The foot of a wheeled laser cabinet is a low box between two steel decks, 45 mm apart. This piece is the box's side wall, with the corners. One cabinet has a right and a left one, so we need 300 a year.

Datum is the cabinet's centre, x right, y to the rear. Both decks are 736 × 874 mm, with the two front corners cut off by 40 × 40 mm and all corners rounded to 12 mm. The wall's outside must be flush with them. Flat front and rear walls, 2 mm thick and also flush, end at x ±294, where this piece takes over.

The cabinet weighs 205 kg and stands on four castors under the lower deck. On a bad floor, nearly all of that may come on one side. The joints will be seen, and the whole frame is coated after assembly.

Strength isn't the difficulty: 2 kN spread over roughly a metre of 2 mm wall is about 1 MPa. The visible corners are. If each corner were a joint, there would be three more seams per side to weld and grind.

So I make side and corners from one laser-cut strip of DC01, 45 mm high, with three bends: two of 45° round the cut-off front corner and one of 90° at the rear. A 10 mm inside radius with 2 mm sheet gives the decks' 12 mm outside. The strip runs on 34 mm along the front and 74 mm along the rear, so the seams to the flat walls lie on straight sheet, where they are easy to grind flush.

The strip has no holes and is the same at top and bottom. Turned upside down it becomes the left side, and one drawing serves all 300.

CAD program (build123d, mm):

```python
"""Plinth side."""

import math
from collections import namedtuple
from build123d import *

STOCK = 3
LEAD_IN = 0.5
PITCH = {3: 0.5, 4: 0.7, 5: 0.8, 6: 1, 8: 1.25, 10: 1.5, 12: 1.75, 16: 2}
WAYS = {"+X": (1, 0, 0), "-X": (-1, 0, 0), "+Y": (0, 1, 0), "-Y": (0, -1, 0), "+Z": (0, 0, 1), "-Z": (0, 0, -1)}
ORIGIN = (0, 0, 0)
Seat = namedtuple("Seat", "name way at d depth over fit", defaults=(0, STOCK + 3, False))
Pad = namedtuple("Pad", "name way at w h over", defaults=(STOCK + 3,))
Holes = namedtuple("Holes", "name way points d depth")
Threads = namedtuple("Threads", "name way points d depth through", defaults=(False,))
BackFace = namedtuple("BackFace", "name way at d depth bore")  # the far side of a wall, which a disc cutter reaches through the bore
Slot = namedtuple("Slot", "name way at d length angle depth")
PAD_CORNER = 11


def facing(way, at=ORIGIN):
    """The plane through `at` that looks along `way`."""
    return Plane(at, x_dir=(0, 1, 0) if way[1] == "X" else (1, 0, 0), z_dir=WAYS[way])


def polar(r, angle):
    return r * math.cos(math.radians(angle)), r * math.sin(math.radians(angle))


def rod(way, at, d, start, end):
    return Solid.make_cylinder(d / 2, end - start, facing(way, at).offset(start))


def spun(points, plane=Plane.XY):
    """A solid of revolution about the plane's normal, through (diameter, height) points."""
    return Solid.revolve(Face(Wire.make_polygon([(d / 2, 0, z) for d, z in points])), 360, Axis.Z).transform_shape(plane.reverse_transform)


def tangents(circles):
    """Outward normals of the lines that join circles (u, v, r), taken anticlockwise; a negative r is a hollow."""
    return [math.atan2(v1 - v0, u1 - u0) - math.acos((r0 - r1) / math.hypot(u1 - u0, v1 - v0)) for (u0, v0, r0), (u1, v1, r1) in zip(circles, circles[1:] + circles[:1])]


def outline(circles, inset=0.0, plane=Plane.XY):
    """The closed line of arcs and tangents round these circles, set in by `inset`."""
    normals, edges = tangents(circles), []

    def point(circle, angle):
        return plane.from_local_coords((circle[0] + (circle[2] - inset) * math.cos(angle), circle[1] + (circle[2] - inset) * math.sin(angle), 0))

    for k, circle in enumerate(circles):
        before, after = normals[k - 1], normals[k]
        sweep = (after - before) % math.tau if circle[2] > 0 else -((before - after) % math.tau)
        edges.append(Edge.make_three_point_arc(point(circle, before), point(circle, before + sweep / 2), point(circle, after)))
        edges.append(Edge.make_line(point(circle, after), point(circles[(k + 1) % len(circles)], after)))
    return Wire(edges)


def box_outline(u0, u1, v0, v1, r):
    return [(u1 - r, v1 - r, r), (u0 + r, v1 - r, r), (u0 + r, v0 + r, r), (u1 - r, v0 + r, r)]


def prism(plane, circles, start, end, inset=0.0):
    return Solid.extrude(Face(outline(circles, inset, plane.offset(start))), plane.z_dir * (end - start))


def cutters(feature):
    """What the tools of one feature take away."""
    f = feature
    if isinstance(f, Seat):
        mouth = [(f.d, -LEAD_IN), (f.d + 2 * LEAD_IN, 0)] if f.fit else []
        return [spun([(0, -f.depth), (f.d, -f.depth), *mouth, (f.d + 2 * LEAD_IN * f.fit, f.over), (0, f.over)], facing(f.way, f.at))]
    if isinstance(f, Pad):
        return [prism(facing(f.way, f.at), box_outline(-f.w / 2, f.w / 2, -f.h / 2, f.h / 2, PAD_CORNER), 0, f.over)]
    if isinstance(f, BackFace):
        return [rod(f.way, f.at, f.d, -f.depth, 0)]
    if isinstance(f, Slot):
        return [prism(facing(f.way, f.at), [(*polar(side * (f.length - f.d) / 2, f.angle), f.d / 2) for side in (-1, 1)], -f.depth, 0.5)]
    if isinstance(f, Holes) or f.through:
        return [rod(f.way, p, f.d, -f.depth - 0.5 * isinstance(f, Threads), 0.5) for p in f.points]
    pilot, floor = f.d - PITCH[f.d], -f.depth - 2 * PITCH[f.d]
    return [spun([(0, floor - 0.3 * pilot), (pilot, floor), (pilot, -f.depth), (f.d, -f.depth), (f.d, 0.5), (0, 0.5)], facing(f.way, p)) for p in f.points]


def machine(features):
    for way in dict.fromkeys(f.way for f in features):
        add([cutter for f in features if f.way == way for cutter in cutters(f)], mode=Mode.SUBTRACT)


def folded(points, t, radius, plane, start, end):
    """Sheet of thickness t that lies to the left of the line through these points; each corner is bent to this inside radius."""
    p = [Vector(*q) for q in points]
    runs = [(b - a).normalized() for a, b in zip(p, p[1:])]
    lefts = [Vector(-r.Y, r.X) for r in runs]
    sides = []
    for shift in (0, t):
        last, edges = p[0] + lefts[0] * shift, []
        for corner, r0, r1, n0, n1 in zip(p[1:], runs, runs[1:], lefts, lefts[1:]):
            turn = math.copysign(1, r0.cross(r1).Z)
            r = radius + t * (turn > 0)
            centre = corner + (n0 + n1) * (turn * r / (1 + n0.dot(n1)))
            a, b, c = (centre - n.normalized() * (turn * r - shift) for n in (n0, n0 + n1, n1))
            edges += [Edge.make_line(last, a), Edge.make_three_point_arc(a, b, c)]
            last = c
        sides += [*edges, Edge.make_line(last, p[-1] + lefts[-1] * shift)]
    section = Face(Wire([*sides, Edge.make_line(p[0], p[0] + lefts[0] * t), Edge.make_line(p[-1], p[-1] + lefts[-1] * t)]))
    return Solid.extrude(plane.offset(start) * section, plane.z_dir * (end - start))


HX = 368
HY = 437
NOSE = 40
CORNER_R = 12
FRAME_T = 2
LEDGE_T = 4
CHASSIS_T = 5
PLINTH_Z = (100, 154)
DOOR_X = 294


def right_corners(inset=0):
    x, y, nose = HX - inset, HY - inset, NOSE - inset * (2 - math.sqrt(2))
    return [(x - nose, -y), (x, nose - y), (x, y)]


def skirt(inset, t, height):
    """The right side of the cabinet with its corners."""
    return folded([(DOOR_X, inset - HY), *right_corners(inset), (DOOR_X, HY - inset)], t, CORNER_R - t, Plane.XY, 0, height)


PLINTH_H = PLINTH_Z[1] - PLINTH_Z[0] - CHASSIS_T - LEDGE_T
solid = skirt(0, FRAME_T, PLINTH_H)
cuts = ()

with BuildPart() as piece:
    add(solid)
    machine(cuts)

result = piece.part
```
